- Passes torque to the output wheel of a mini servo: 0.128 N m at stall, about 227 rpm at working speed, greased.
- Datum: its lowest face, z up. It turns on a fixed 1.5 mm steel pin.
- Below it, the end of another gear at z −0.05; above, a fixed face at z 6.45.
- Input: acetal pinion 6.5 mm away, 8 teeth, module 0.325, 25°, tip Ø3.51, teeth 0.69 mm thick at the pitch circle (standard is 0.51), z −0.2 to 2.45. Reduction 4:1.
- Output: acetal wheel 7.14 mm away on the opposite side, 20 teeth, module 0.51, 22.5°, tip Ø10.82, teeth 0.79 mm thick at the pitch circle, z 2.45–6.35. Reduction 2.5:1.
- The output's shaft, Ø3.25, passes on that same axis below z 2.45.
- 200,000 a year.

This gear's teeth are heavily loaded: 0.128 N m on a pinion of 2.04 mm pitch radius is 63 N, friction included. Root stress is estimated at 109 MPa in the wheel and 87 in the pinion, beyond unfilled acetal at about 68. PBT-GF30 has about 130, and it is unlike both acetal mates. The estimate is still to be tested.

Wheel and pinion are one injection moulding, 6.35 mm high. The 32-tooth wheel is 2.25 mm wide and 10.76 mm across, which leaves 0.14 mm to the output's shaft. The eight-tooth pinion runs to the top, so it covers the output wheel's full face. About 0.86 mm of plastic remains between its roots and the bore.

The wheel is cored 0.45 mm from below, leaving a tapered hub that rubs only close to the pin. The bore has 0.04 mm of play.

The part in CadQuery (millimetres):

```python
"""Third gear."""

import math
import cadquery as cq

LEAD_IN = 0.2
HOOD_PAD_TOP = 20.15


class Stage:
    def __init__(self, pinion, wheel, module, angle, shift, addendum, thicker, rounds, gap, face):
        self.pinion, self.wheel, self.module, self.angle = pinion, wheel, module, angle
        self.shift, self.addendum, self.thicker = shift, addendum, thicker
        self.rounds, self.gap, self.face = rounds, gap, face


STAGES = [Stage(7, 34, 0.3, 25, 0.35, 1.2, 0.3, (0.35, 0.35), 0.075, 1.1),
          Stage(13, 52, 0.2, 20, 0.4, 1.4, 0.25, (0.35, 0.35), 0.05, 1.7),
          Stage(8, 32, 0.325, 25, 0.45, 1.4, 0.55, (0.3, 0.55), 0.07, 2.25),
          Stage(8, 20, 0.51, 22.5, 0.39, 1.08, -0.05, (0.45, 0.52), 0.1, 3.9)]
BACKLASH = 0.04  # off the wheels' teeth
CENTRES = [stage.module * (stage.pinion + stage.wheel) / 2 for stage in STAGES]
AXIAL_PLAY = 0.05
WHEEL_GAP = 0.2
WEB_HUB_D, WEB_RIM, WEB_DEPTHS = 3.2, 1, (0.35, 0.85, 0.45)  # cored underside of the wheels
SECOND_Z = HOOD_PAD_TOP + AXIAL_PLAY - WEB_DEPTHS[1]
THIRD_Z = SECOND_Z + STAGES[1].face + WHEEL_GAP
WHEEL_Z = THIRD_Z + STAGES[2].face + WHEEL_GAP
WHEEL_TOP = WHEEL_Z + STAGES[3].face
THIRD_H = WHEEL_TOP - THIRD_Z
BORE_PLAY = 0.04
CENTRE_PIN_D = 1.5


def polar(radius, angle):
    return radius * math.cos(angle), radius * math.sin(angle)


def wheel_tip(k):
    stage = STAGES[k]
    return stage.module * (stage.wheel / 2 + 1 - stage.shift)


def wheel_root(k):
    stage = STAGES[k]
    return CENTRES[k] - pinion_tip(k) - stage.gap


def pinion_tip(k):
    stage = STAGES[k]
    return stage.module * (stage.pinion / 2 + stage.addendum)


def pinion_root(k):
    return CENTRES[k] - wheel_tip(k) - STAGES[k].gap


def involute_outline(stage, teeth, thicker, root, tip, root_round, phase):
    """A spur gear's section. The flanks run radially inside the base circle, and blend into the root. With phase 0 a tooth lies on +X, with 0.5 a gap."""
    alpha, pitch, blend = math.radians(stage.angle), 2 * math.pi / teeth, root_round * stage.module
    base, reach = stage.module * teeth / 2 * math.cos(alpha), root + blend
    foot = (math.pi / 2 + thicker) / teeth + math.tan(alpha) - alpha

    def flank(roll):
        """Radius and angle from the tooth's middle, that far along the base circle's tangent."""
        return math.hypot(base, roll), foot - roll / base + math.atan(roll / base)

    first, last = max(math.sqrt(max(reach ** 2 - base ** 2, 0)) - blend, 0), math.sqrt(tip ** 2 - base ** 2)
    points = [flank(first + (last - first) * share) for share in (0, 0.35, 0.6, 0.8, 1)]
    if first:
        start, end = points[0], (root, foot - first / base + math.atan((first + blend) / base))
    else:
        start, end = (math.sqrt(reach ** 2 - blend ** 2), foot), (root, foot + math.asin(blend / reach))
    section = cq.Workplane("XY")
    for k in range(teeth):
        mid = (k + phase) * pitch
        # up one flank
        low, bottom, *curve = [polar(r, mid - turn) for r, turn in (start, end, *points)]
        section = section.lineTo(*bottom) if k else section.moveTo(*bottom)
        section = section.radiusArc(low, blend)
        if not first:
            section = section.lineTo(*curve[0])
        section = section.threePointArc(curve[1], curve[2]).threePointArc(curve[3], curve[4])
        # across the tip and down the other
        low, bottom, *curve = [polar(r, mid + turn) for r, turn in (start, end, *points)]
        section = section.lineTo(*curve[4]).threePointArc(curve[3], curve[2]).threePointArc(curve[1], curve[0])
        if not first:
            section = section.lineTo(*low)
        section = section.radiusArc(bottom, blend)
    return section.close()


def wheel_outline(k):
    stage = STAGES[k]
    return involute_outline(stage, stage.wheel, -stage.thicker - BACKLASH / stage.module, wheel_root(k), wheel_tip(k), stage.rounds[1], 0)


def pinion_outline(k):
    """A gap faces its wheel, which lies toward -X in the second stage and toward +X in the others."""
    stage = STAGES[k]
    phase = 0.5 + (stage.pinion / 2 if k == 1 else 0)
    return involute_outline(stage, stage.pinion, stage.thicker, pinion_root(k), pinion_tip(k), stage.rounds[0], phase)


stage = 2
pin = CENTRE_PIN_D
height = THIRD_H

face, depth, rim = STAGES[stage].face, WEB_DEPTHS[stage], wheel_root(stage) - WEB_RIM
web = (
    cq.Workplane("XZ")
    .polyline([(WEB_HUB_D / 2 - depth, 0), (rim, 0), (rim - depth / 4, depth), (WEB_HUB_D / 2, depth)])
    .close()
    .revolve(360, (0, 0), (0, 1))
)
bore = cq.Workplane("XY").circle((pin + BORE_PLAY) / 2).extrude(height)
lead_in = (
    cq.Workplane("XZ")
    .polyline([(0, 0), (pin / 2 + LEAD_IN, 0), (pin / 2, LEAD_IN), (0, LEAD_IN)])
    .close()
    .revolve(360, (0, 0), (0, 1))
)
gear = (
    wheel_outline(stage).extrude(face)
    .union(pinion_outline(stage + 1).extrude(height))
    .cut(web)
    .cut(bore)
    .cut(lead_in)
)

result = gear
```
